This piece joins a servo motor to a strain wave reducer in a robot's elbow and closes the grease room between them; 3,000 are needed a year. On the common axis, the motor's face lies 13.5 mm from the reducer's. The reducer is 79 mm across, with a pilot 48 mm wide and 2 mm high. On its 71 mm circle six M4 screw heads, 7 mm wide and 4 mm high, stand at 30°, 90° and so on, with M4 threads midway between them. These heads must stay tight when the motor is taken off. The motor has a 40 mm square face, a 30 mm pilot 2.5 mm high, and two M4 screws on a 46 mm circle, at 45° and 225° seen from its side, which reach 7 mm past its face. An 18 mm hub turns inside. Both joints are sealed with 1.5 mm O-ring cord. The motor's torque peaks at about 1 N m.

The faces that centre and seal are all concentric, so the flange is turned from a slice of 6061 bar, 79 mm across and 13.5 mm thick. A 30 mm bore centres the motor and passes the hub. A 48 mm recess, 2.4 mm deep, centres the reducer.

The reducer's O-ring lies in its own groove, 1.15 mm deep, outside a 1 mm land, so the ring doesn't disturb the centring. A step at the motor's end takes the other ring.

Six notches, 8 mm wide and 4.5 mm deep, run out through the rim and clear the reducer's screw heads by 0.5 mm. Three M4 screws between them hold the flange, so the motor comes off with the reducer still fixed.

The motor's threads are 8.1 mm deep, with core holes to 10.2 mm. That leaves 0.9 mm to the grease room, but only under a flat bottom: the 118° point of a 3.3 mm drill is 1 mm long and would break through. So the drill's tip stops at 10 mm, a flat-ended cutter finishes the holes to 10.2 mm, and both depths must be held.

The model, in build123d:

```python
"""Elbow flange. It clears the heads of the reducer's screws, so the motor comes off while the reducer stays fixed.

The motor's face lies on z = 0, and the reducer's above it.
"""

import math
from types import SimpleNamespace as Sizes
from build123d import *

PITCH = {2.5: 0.45, 3: 0.5, 4: 0.7, 5: 0.8, 6: 1, 8: 1.25, 10: 1.5}
CLEAR = {2.5: 2.9, 3: 3.4, 4: 4.5, 5: 5.5, 6: 6.6, 8: 9}
LEAD_IN = 0.5
GLAND = 1.15
GLAND_W = 2.1
PILOT_LAND = 1  # between the bore that centres a reducer and the groove round it
MOTOR_100 = Sizes(side=40, length=62, flange=5, pilot=30, pilot_h=2.5, circle=46, screw=4, screws=2, shaft=8, journal=10, out=25, key=0, bearing=19, stator=34, rotor=17, board_z=37, wire=1.4)
GEAR_17 = Sizes(d=79, flange=8, body=63, length=37, out=45.5, pilot=48, circle=71, screw=4, screws=6, sunk=0, out_circle=27, out_screw=5, out_screws=6, bore=10, teeth=43.2, seal=14, taps=6, hub=18, lock=9.5,
                motor=MOTOR_100, motor_gap=13.5, washer=(12, 2), pin_at=15, out_pin=37)
GEAR_PILOT_H = 2
ELBOW_FLANGE_T = GEAR_17.motor_gap
ELBOW_TAP = 8.1
CUT = Mode.SUBTRACT


def polar(r, degrees, about=(0, 0)):
    return about[0] + r * math.cos(math.radians(degrees)), about[1] + r * math.sin(math.radians(degrees))


def circle_of(d, count, first=0, about=(0, 0)):
    return [polar(d / 2, first + 360 * k / count, about) for k in range(count)]


def motor_screws(m):
    return circle_of(m.circle, m.screws, 45)


def section(*points):
    """Half section (radius, height) of a round piece."""
    return Face(Wire.make_polygon([(r, 0, z) for r, z in points]))


def height(z):
    return Plane.XY.offset(z)


def drill(plane, points, d, depth):
    """Holes from a plane into the piece that is being built."""
    add([Solid.make_cylinder(d / 2, depth, Plane(plane.from_local_coords(p), z_dir=-plane.z_dir)) for p in points], mode=CUT)


def tap(plane, points, m, depth):
    """Blind threads; the core hole goes three pitches deeper."""
    drill(plane, points, m, depth)
    drill(plane, points, round(m - PITCH[m], 1), depth + 3 * PITCH[m])


def flange_bore(g, t, way):
    """Inside of a motor flange from the reducer's face down: reducer pilot, and the way for the hub."""
    r = g.pilot / 2
    return [(r + 0.3, t), (r, t - 0.3), (r, t - GEAR_PILOT_H - 0.4), (way / 2, t - GEAR_PILOT_H - 0.4)]


def gland_bore(g):
    return g.pilot + 2 * PILOT_LAND


def gland(g, z):
    """The groove for a reducer's O-ring. It lies outside the pilot, which centres the reducer."""
    with BuildSketch(height(z)) as groove:
        Circle(gland_bore(g) / 2 + GLAND_W)
        Circle(gland_bore(g) / 2, mode=CUT)
    return groove.sketch


def flange_rim(d, t):
    return [(d / 2 - LEAD_IN, 0), (d / 2, LEAD_IN), (d / 2, t - LEAD_IN), (d / 2 - LEAD_IN, t)]


def motor_pilot(m):
    """The motor's pilot, and the step for its O-ring."""
    r = m.pilot / 2
    return [(r, GLAND + 0.3), (r + 0.3, GLAND), (r + GLAND_W, GLAND), (r + GLAND_W, 0)]


def notches(g, wide, z):
    """Slots from the reducer's screws out through a flange's rim."""
    with BuildSketch(height(z)) as slots:
        with PolarLocations(g.circle / 2 + wide, g.screws, 180 / g.screws):
            SlotCenterToCenter(2 * wide, wide)
    return slots.sketch


ELBOW_FLANGE = flange_rim(GEAR_17.d, ELBOW_FLANGE_T) + flange_bore(GEAR_17, ELBOW_FLANGE_T, MOTOR_100.pilot) + motor_pilot(MOTOR_100)
ELBOW_NOTCH = 8
ELBOW_NOTCH_DEPTH = 4.5
ELBOW_FLANGE_SCREWS = circle_of(GEAR_17.circle, 3, 60)

with BuildPart() as flange:
    revolve(section(*ELBOW_FLANGE), Axis.Z)
    extrude(gland(GEAR_17, ELBOW_FLANGE_T), -GLAND, mode=CUT)
    extrude(notches(GEAR_17, ELBOW_NOTCH, ELBOW_FLANGE_T), -ELBOW_NOTCH_DEPTH, mode=CUT)
    drill(height(ELBOW_FLANGE_T), ELBOW_FLANGE_SCREWS, CLEAR[GEAR_17.screw], ELBOW_FLANGE_T)
    tap(Plane((0, 0, 0), (1, 0, 0), (0, 0, -1)), motor_screws(MOTOR_100), MOTOR_100.screw, ELBOW_TAP)

result = flange.part
```
